A 38 mm steel ball rolls on this part of a balancing rig, directly or on a thin touch panel, so nothing may stand proud of its top face. From its centre it takes, underneath, a 22 mm flange on four M3 screws at 8 mm on the diagonals, and two link brackets, at the left and the rear, each on M3 screws at 68 and 80 mm out along the axis. The ball must travel 65 mm from the centre along both axes, a link can push up with 37 N at 74 mm while a hand holds the opposite side, the rig must fit a 200 mm square, and mass should stay low; 300 a year are needed.

Reach is needed along the two axes, so a 125 mm square is turned 45° and its corners reach 85 mm. A square set parallel to the axes would need 171 mm sides for that, and about twice the area. The four sides are notched 15.5 mm deep.

The held link bends the plate by 37 × 63 = 2,330 N mm at the flange's edge. A strip just 22 mm wide sees 159 MPa in 2 mm sheet, under the 190 MPa or so at which 5052-H32 yields; on the same cautious count 1.5 mm sheet would see 283 MPa.

The blank is laser-cut. Its eight flange and bracket holes are then drilled and countersunk to 6.3 mm, so the heads lie flush and 0.55 mm of straight hole remains below. The two free arms carry plain 3.4 mm holes at the same distances.

The part in CadQuery (millimetres):

```python
"""Top plate."""

import math
import cadquery as cq

M3_CLEAR = 3.4
SINK_D = 6.3
SHEET = 2
SIDE, CORNER_R = 125, 7
NOTCH_MOUTH, NOTCH_DEPTH, NOTCH_FLANK, NOTCH_R = 50, 15.5, 35, 2
CORNER_HOLE_AT = 80  # from the centre to the outer hole in each arm, along the axis
FLANGE_PCD = 16
LEVER = 74  # from the centre to where each link pushes
EAR_PITCH = 2 * (CORNER_HOLE_AT - LEVER)


def polar(radius, degrees):
    return radius * math.cos(math.radians(degrees)), radius * math.sin(math.radians(degrees))


CENTRE_HOLES = [polar(FLANGE_PCD / 2, 45 + 90 * k) for k in range(4)]
ARM_HOLES = [polar(LEVER + s * EAR_PITCH / 2, way) for way in (180, 90, 0, 270) for s in (-1, 1)]
EAR_HOLES, SPARE_ARM_HOLES = ARM_HOLES[:4], ARM_HOLES[4:]

floor = NOTCH_MOUTH / 2 - NOTCH_DEPTH * math.tan(math.radians(NOTCH_FLANK))
notch = (
    cq.Workplane("XY")
    .polyline([
        (SIDE / 2, -NOTCH_MOUTH / 2),
        (SIDE / 2 - NOTCH_DEPTH, -floor),
        (SIDE / 2 - NOTCH_DEPTH, floor),
        (SIDE / 2, NOTCH_MOUTH / 2),
    ])
    .close()
    .extrude(SHEET)
)

plate = cq.Workplane("XY").rect(SIDE, SIDE).extrude(SHEET).rotate((0, 0, 0), (0, 0, 1), 45)
for k in range(4):
    plate = plate.cut(notch.rotate((0, 0, 0), (0, 0, 1), 45 + 90 * k))

# the square stands on its corner, so its four corners are the outermost edges
plate = plate.edges("|Z").edges("not(>X or <X or >Y or <Y)").fillet(NOTCH_R)
plate = plate.edges("|Z").edges(">X or <X or >Y or <Y").fillet(CORNER_R)

result = (
    plate.faces(">Z")
    .workplane(origin=(0, 0, SHEET))
    .pushPoints(SPARE_ARM_HOLES)
    .hole(M3_CLEAR)
    .pushPoints(CENTRE_HOLES + EAR_HOLES)
    .cskHole(M3_CLEAR, SINK_D, 90)
)
```
